We need an end cap that keeps a stepper's coil ends off the stator iron. One goes on each end of the stack, 40,000 a year, and the same piece should serve both. Measure from the stack's end face outward.

The stack has eight poles, 6 wide, at 0°, 45° and so on. The slots between them run from an octagon of 42 across flats to one of 50.2, with 2 mm mouths for the winding needle. Slot liners, 0.19 thick, stand 1 mm out of the stack and mustn't creep further. The coils rise to 6.4.

At the rear end a board lies at height 7, and sixteen 0.6 pins, 6.5 long, must reach through it to 8.5. They stand at (20.05, ±6.2) for each pole, and wire is wrapped round them under tension. The end casting leaves an octagon of 51.9 outside and a 39.2 circle inside. Windings run near 100 °C.

Wire tension on thin posts at 100 °C calls for a stiff, heat-resistant plastic: PA6 with 30% glass, injection-moulded and parted on the face that lies on the stack.

A 1 mm plate lies on the iron. Its windows match the slots, so they pass over the liners' ends. The outer rim, 51.8 across flats and 7 high, reaches 0.2 inward over those windows and stops the liners. Its top also carries the board.

On each pole shoe stands a guard that keeps the coil out of the bore, which is 39.8 across and clears the casting. Gaps of 2 between the guards continue the slot mouths for the needle. The guards' ends drop to 4.5 and become the posts, with room above for the wrapped wire.

The pin holes are 0.64 wide and 2.5 deep. Only about 0.6 of plastic surrounds them, so the pins are bonded; a press fit could split the posts. Draft is 0.6°.

The part in build123d (millimetres):

```python
"""Insulator. Nylon end cap of the stack: a plate whose windows go over the slot liners, a rim that stops them, and on each pole shoe a guard with two terminal posts."""

from math import cos, radians, sin, tan
from build123d import *

POLES = 8
POLE_PITCH = 360 / POLES
BORE_D = 38
POLE_W, SHOE_AT, YOKE_AT, SLOT_MOUTH, SLOT_R = 6, 21, 25.1, 2, 0.6
INSULATOR_T, INSULATOR_H, INSULATOR_AF, INSULATOR_BORE, INSULATOR_DRAFT = 1, 7, 51.8, 39.8, 0.6
SLOT_LINING = 0.2
POST_AT, POST_PITCH, POST_H, POST_NOTCH = 20.05, 12.4, 4.5, 6.6  # a terminal pin stands at each end of each pole's guard
TERMINAL_DEPTH = 2.5
TERMINAL_PLAY = 0.04
PIN_D = 0.6


def polar(r, angle):
    return r * cos(radians(angle)), r * sin(radians(angle))


def rotated(point, angle):
    c, s = polar(1, angle)
    return (point[0] * c - point[1] * s, point[0] * s + point[1] * c, *point[2:])


def lean(height, angle):
    return height * tan(radians(angle))


COIL_ENDS = [[rotated((POST_AT, side * POST_PITCH / 2), k * POLE_PITCH) for side in (-1, 1)] for k in range(POLES)]
TERMINALS = [end for pair in COIL_ENDS for end in pair]


def profile(corners, plane=Plane.XZ):
    """A closed outline through corners (u, v) or (u, v, radius); on the XZ plane u is the radius and v the height."""
    with BuildSketch(plane) as outline:
        Polygon(*[corner[:2] for corner in corners], align=None)
        for u, v, radius in (corner for corner in corners if len(corner) == 3):
            fillet(outline.vertices().sort_by_distance((u, v, 0))[0], radius)
    return outline.sketch


def drafted(outline, start, end, angle, end_radius=0):
    """A prism that narrows from height start to height end."""
    with BuildPart() as prism:
        extrude(outline, abs(end - start), taper=angle)
        if end_radius:
            fillet(prism.faces().sort_by(Axis.Z)[-1].edges(), end_radius)
        if end < start:
            mirror(about=Plane.XY, mode=Mode.REPLACE)
    return prism.part.moved(Location((0, 0, start)))


def octagon(across_flats, radius):
    return profile([(*polar(across_flats / 2 / cos(radians(POLE_PITCH / 2)), (k + 0.5) * POLE_PITCH), radius) for k in range(POLES)], Plane.XY)


def slot_corners(inset=0.0, radius=None):
    """The winding slot on the x axis, with its mouth running into the bore; inset moves its walls inward."""
    half_pitch, r = POLE_PITCH / 2, [radius] if radius else []
    shoe, yoke, side = SHOE_AT + inset, YOKE_AT - inset, POLE_W / 2 + inset
    tip = shoe / cos(radians(half_pitch)) - lean(SLOT_MOUTH / 2, half_pitch)
    half = [(BORE_D / 2 - 1.5, -SLOT_MOUTH / 2), (tip, -SLOT_MOUTH / 2), rotated((shoe, side, *r), -half_pitch), rotated((yoke, side, *r), -half_pitch)]
    return half + [(yoke / cos(radians(half_pitch)), 0, *r)] + [(x, -y, *rest) for x, y, *rest in reversed(half)]


def insulator_windows():
    window = profile(slot_corners(radius=SLOT_R), Plane.XY)
    with BuildPart() as windows:
        with BuildSketch():
            Circle(INSULATOR_BORE / 2)
            with PolarLocations(0, POLES, POLE_PITCH / 2):
                add(window)
        extrude(amount=INSULATOR_T)
    return windows.part


rim_inside = YOKE_AT - SLOT_LINING + lean(INSULATOR_H, INSULATOR_DRAFT)
with BuildSketch() as guards:
    RegularPolygon(SHOE_AT, POLES, major_radius=False, rotation=POLE_PITCH / 2)
    Circle(INSULATOR_BORE / 2, mode=Mode.SUBTRACT)
    with PolarLocations(SHOE_AT, POLES, POLE_PITCH / 2):
        Rectangle(POLE_W, SLOT_MOUTH, mode=Mode.SUBTRACT)
with BuildSketch() as notches:
    with PolarLocations(SHOE_AT, POLES, POLE_PITCH / 2):
        Rectangle(POLE_W, POST_NOTCH)
with BuildPart() as insulator:
    add(drafted(octagon(INSULATOR_AF, 1.5), 0, INSULATOR_H, INSULATOR_DRAFT))
    add(drafted(octagon(2 * rim_inside, SLOT_R), INSULATOR_H, INSULATOR_T, INSULATOR_DRAFT), mode=Mode.SUBTRACT)
    add(insulator_windows(), mode=Mode.SUBTRACT)
    add(drafted(guards.sketch, INSULATOR_T, INSULATOR_H, INSULATOR_DRAFT))
    add(drafted(notches.sketch, INSULATOR_H, POST_H, INSULATOR_DRAFT), mode=Mode.SUBTRACT)
    with Locations([(x, y, POST_H) for x, y in TERMINALS]):
        Hole((PIN_D + TERMINAL_PLAY) / 2, TERMINAL_DEPTH)

result = insulator.part
```
